This plate bridges the two arms of a tilting yoke and carries a rover's camera head. Put the datum midway between the arms, x across them and y fore and aft.

The arms' tops are level, each 8 mm thick in x and 46 mm long in y, centred at x = ±40. Each has two M4 threads at y = ±14. The arm at +40 is driven; the other only runs along on a bush. The driven arm also has two 3 mm dowels at y = ±7. The tilt axis is 52 mm below the arms' tops.

The head weighs 2 kg, with its centre of mass 50 mm above your top face. It is fixed from above by four M5 screws at 40 × 28 mm. Tilt torque peaks at 4.8 N m. The pointing direction must come back after the plate has been off. Outdoors, two a year.

Repeatable pointing asks for a fixed relation between the plate and the driven arm only. The dowels at x = 40 give that, while over the idle arm the plate has only plain 4.5 mm screw holes, so that arm can settle where its bush wants it. Dowels in both arms would force them against each other. The dowel holes are reamed through plate and arm together and the plate's then opened to 3.02 mm, so the two stay a pair.

The plate is flat 6061, 98 × 50 × 8 mm, laser cut, then drilled and tapped. The M5 threads for the head set its thickness: 8 mm gives them ten turns without inserts. Stress hardly counts: the peak torque passes through the driven arm's joint alone, and even if its two screws, 28 mm apart, take all of it as a couple, that is 4.8 / 0.028 = 171 N on each.

It overhangs the arms by 5 mm at each end and 2 mm fore and aft, so both seats are fully covered. It is anodised black.

The part in build123d (millimetres):

```python
"""Head plate."""

from build123d import *

SLIP = 0.02
HEAD_DRIVE_L = 56
HEAD_OUT_T = 4
CHEEK_X = -22
HEAD_PILOT = 2
YOKE_DOWELS = (-7, 7)
YOKE_X = CHEEK_X + HEAD_DRIVE_L + HEAD_OUT_T - HEAD_PILOT
YOKE_T = 8
YOKE_W = 46
YOKE_BOLTS = 28
CLEAR = {3: 3.4, 4: 4.5, 5: 5.5, 6: 6.6}


def corners_of(dx, dy, x=0, y=0):
    return [(x + a * dx / 2, y + b * dy / 2) for a in (-1, 1) for b in (-1, 1)]


def holes(points, d):
    """Round holes in a sketch."""
    with Locations(*points):
        Circle(d / 2, mode=Mode.SUBTRACT)


with BuildPart() as plate:
    with BuildSketch():
        RectangleRounded(2 * (YOKE_X + YOKE_T) + 10, YOKE_W + 4, 3)
        holes(corners_of(2 * YOKE_X + YOKE_T, YOKE_BOLTS), CLEAR[4])
        holes([(YOKE_X + YOKE_T / 2, y) for y in YOKE_DOWELS], 3 + SLIP)
        holes(corners_of(40, YOKE_BOLTS), 5)  # M5 for the camera head
    extrude(amount=YOKE_T)

result = plate.part
```
